Two of these stand on the 2 mm steel roof of a load body and hold the ends of a hatch's shaft. The shaft's axis lies 130 mm above the roof. Its pivot at each end is a screw with a shoulder 16 mm in diameter and 7 mm long, which must stay free to turn when tightened. The hatch lies behind the axis; in front the roof is free for 500 mm. Gas springs push the shaft rearward with about 300 N at each end, and half of the 18 kg hatch hangs there too. The yearly need is 40, for outdoor use.

The push is level and high, while the roof under it is thin. On a post alone, 300 N × 130 mm = 39 N m would act on a 50 mm foot and pull at its edge with about 780 N. I add a sloping strut that lands 270 to 440 mm in front of the axis. Over that base the pull falls to about 110 N.

Post and strut are cut as one from 6 mm S235 by laser, so there is no joint between them, and both feet are welded to the roof. The open triangle between them saves weight and lets water through.

The 6 mm thickness leaves 1 mm of the screw's 7 mm shoulder free, so the pivot can be tightened and still turns. The hole is 16.3 mm, in a round head of 25 mm radius. Paint protects the stay along with the roof.

The model, in build123d:

```python
"""Lid stay. The hatch turns in it: an upright post braced by a long strut, cut as one."""

from build123d import *

LID_PIVOT = (16, 7)
STAY_H = 155
STAY_REACH = 440
STAY_T = 6
STAY_R = 25
CUT = Mode.SUBTRACT


def outline(points, mode=Mode.ADD):
    area = sum(a[0] * b[1] - a[1] * b[0] for a, b in zip(points, [*points[1:], points[0]]))
    return Polygon(*(points if area > 0 else points[::-1]), align=None, mode=mode)


def holes(d, spots):
    with Locations(*spots):
        Circle(d / 2, mode=CUT)


LID_PIVOT_Z = STAY_H - STAY_R

r = STAY_R
with BuildPart() as stay:
    with BuildSketch():
        outline([(-r, 0), (r, 0), (r, STAY_H - 75), (STAY_REACH - 170, 0), (STAY_REACH, 0), (r, STAY_H - 35), (r, LID_PIVOT_Z), (-r, LID_PIVOT_Z)])
        with Locations((0, LID_PIVOT_Z)):
            Circle(r)
        holes(LID_PIVOT[0] + 0.3, [(0, LID_PIVOT_Z)])
    extrude(amount=STAY_T)

result = stay.part
```
